We need the tip that touches the wire in an ultrasonic embedding head. Wire comes down through the transducer and out of the tip's face, turns flat there and is pressed into a PVC sheet while the tip vibrates at 70 kHz.

The transducer ends in a flat nose, 14 mm across, with an M5 thread 10 mm deep and a 2 mm wire hole on its axis. The working face must lie 14 mm below that nose. A cutter blade stands 16.5 mm from the axis.

The wire is enamelled copper, 0.08 to 0.13 mm thick; it must thread by itself and keep its enamel. The tip presses with up to 20 N and slides along wire and plastic all day. Fitters change it with a small spanner. Thirty a year go into new machines.

Sliding wire wears the mouth, so the tip is turned from 42CrMo4, hardened and polished. Whether it resonates well at 70 kHz has to be tested on the transducer.

An 8 mm body tapers to a 2 mm face, which presses beside the wire without touching the neighbouring turns more than it must. At 20 N the flat ring round the mouth bears 20 / 2.2 mm² = 9 MPa.

For threading, the wire meets a 3 mm countersink, then a 1.6 mm bore, then a cone that leads into the 0.4 mm mouth. That mouth is three times the thickest wire. Its edge is rounded to 0.2 mm, because the wire turns a right angle there.

The wire then leaves under the outer rim of the face. A sharp rim, an edge of 104°, could scrape the enamel, so it is rounded to 0.1 mm and polished too. That shrinks the flat ring from 2.6 to 2.2 mm², and raises its pressure from 8 to 9 MPa.

An M5 stud, 8 mm long, is part of the same piece, so the bore runs through without a joint. Two flats, 7 mm apart, take the spanner.

CAD program (build123d, mm):

```python
"""Horn tip. It is hardened, and its mouth and outer rim are rounded and polished for the wire that runs over them.
The working face lies on z = 0 and the stud points up; the transducer's nose sits at z = 14."""

import math
from build123d import *

HORN = [(0, 0), (1, 0), (2, 4), (4, 10), (4, 14), (1.9, 14), (1.9, 15.5), (2.5, 16.1), (2.5, 21.4), (1.9, 22), (0, 22)]  # M5 stud
HORN_FLATS = 7  # for a spanner
HORN_MOUTH = (0.4, 0.2)
HORN_RIM = 0.1  # radius of the face's outer rim, under which the wire leaves
HORN_BORE = (1.6, 3.5)
HORN_FUNNEL, HORN_ENTRY = 118, 3  # the cone that leads the wire into the mouth; countersink at the top


def both(size, about=0):
    return (about - size, about + size)


def outline(points, corners=(), radius=0):
    """A polygon, with the corners of these numbers rounded; radius may be a list, one for each corner."""
    with BuildSketch() as shape:
        Polygon(*points, align=None)
        for k, r in zip(corners, radius if isinstance(radius, list) else [radius] * len(corners)):
            fillet(shape.vertices().sort_by_distance(Vector(points[k]))[0], r)
    return shape.sketch


def slab(x, y, z, mode=Mode.ADD):
    """A box between limits."""
    with Locations((min(x), min(y), min(z))):
        Box(*(max(v) - min(v) for v in (x, y, z)), align=Align.MIN, mode=mode)


(mouth, radius), (bore, floor), top = HORN_MOUTH, HORN_BORE, HORN[-1][1]
throat = floor - (bore - mouth) / 2 / math.tan(math.radians(HORN_FUNNEL / 2))
wire_way = [(mouth / 2, 0), *HORN[1:-1], (HORN_ENTRY / 2, top), (bore / 2, top - (HORN_ENTRY - bore) / 2), (bore / 2, floor), (mouth / 2, throat)]
with BuildPart() as horn:
    revolve(Plane.XZ * outline(wire_way, [0, 1], [radius, HORN_RIM]), Axis.Z)
    slab(both(HORN_FLATS), both(HORN_FLATS / 2), (0, top), Mode.INTERSECT)

result = horn.part
```
